A hollow robot joint has a frameless motor driving a strain wave gear. This shaft joins them and carries the brake. All positions are from its gear end.

- Gear's wave generator: 24 mm bore, 14 mm long, from 0; pressed on.
- Two 6805 bearings (25 x 37 x 7, inner ring 28.8 mm outside), at 32.5 to 39.5 and 65.5 to 72.5. The front one locates the shaft.
- Motor's magnet ring: 51 mm bore, 17 mm long, from 44; bonded.
- Brake hub: 24 mm bore, from 72.5 to 79.3; pressed on until it meets the rear bearing's inner ring.
- A 20 mm cable tube runs through the whole shaft and turns at a different speed.
- Torque up to 2.1 N m at 3,030 rpm.
- Production: 200 a year.

The cable tube and the 24 mm seats leave little wall. A 21 mm bore clears the tube by 0.5 mm all round and leaves 1.5 mm under the pressed parts. Torque is no problem, at about 2 MPa of shear.

The press fits decide the alloy. The interference on 24 mm is 0.07 mm, and up to 0.105 mm with the shaft's tolerance of 0.035 mm. That could squeeze the wall to 0.105 / 24 x 71,000 = 311 MPa. 7075-T6 takes that, as it yields at about 500 MPa, where 6061-T6 could yield, at about 275 MPa.

The shaft is drilled through and turned from both ends. Its ends are 24.07 mm, so both bearings slide over them to seats of 24.96 mm, held by retaining compound. Shoulders of 28.4 mm touch only the inner rings. The magnet ring sits on a 50.9 mm drum against a 1 mm high rim. The rear bearing seat stops 0.3 mm short of the bearing's back, so the hub meets the ring first.

The model, in CadQuery:

```python
"""Size 3 rotor shaft. z counts from the joint's output face, so the shaft's gear end lies at z = 5.5."""

import cadquery as cq

LEAD_IN = 0.5
BOND = 0.1
RETAINED = 0.04
BEARING_SUNK = 1.5  # rear bearing, under the motor carrier's back
SHAFT_END = 5.3

# Behind the motor
shaft = 25
press = 0.07  # under the wave generator and the brake hub: twice the shaft's tolerance
race = 28.8  # bearing: over the inner ring
width = 7
bore = 21

# The joint; z runs from the output face to the cap
gear_l = 34
spline = (85, 10, 77)  # circular spline: outside, width, bolt circle
flange = 5  # thickness of the output flange
plate = 4  # of the front plate and the carrier's flange
motor = (85, 13, 24, 63, 51, 2.2)  # outside, stack, length, stator bore, rotor bore, bare rim

hat = flange + gear_l  # back of the gear
nose = hat + plate + 2  # back of the front bearing
stack = nose + 1 + (motor[2] - motor[1]) / 2
floor = nose + motor[2] + 2
deck = floor + width + BEARING_SUNK  # back of the carrier


def chamfered(points):
    """The corners of a turned profile; a third number chamfers that corner."""
    corners = []
    for before, p, after in zip(points[-1:] + points, points, points[1:] + points[:1]):
        if len(p) > 2:
            here = cq.Vector(*p[:2])
            for q in (before, after):
                corner = here + (cq.Vector(*q[:2]) - here).normalized() * p[2]
                corners.append((corner.x, corner.y))
        else:
            corners.append(p)
    return corners


start, end = flange + 0.5, deck + SHAFT_END
tip, journal, land, seat = (shaft - 1 + press) / 2, (shaft - RETAINED) / 2, race / 2 - 0.2, (motor[4] - BOND) / 2
cam_top, rotor = start + spline[1] + 4, (stack - 2, stack + motor[1] + 2)
journal_top = floor + width - 0.3  # short of the bearing's back, on which the brake hub stops

# Half section (radius, z)
shaft_profile = [
    (bore / 2, start), (tip, start, 0.3), (tip, cam_top), (journal, cam_top, 0.2), (journal, nose), (land, nose), (land, nose + 1),
    (seat + 1, nose + 1), (seat + 1, rotor[0]), (seat, rotor[0]), (seat, rotor[1], LEAD_IN), (land, rotor[1]), (land, floor),
    (journal, floor), (journal, journal_top, 0.2), (tip, journal_top), (tip, end, 0.3), (bore / 2, end),
]

result = cq.Workplane("XZ").polyline(chamfered(shaft_profile)).close().revolve(360, (0, 0), (0, 1))
```
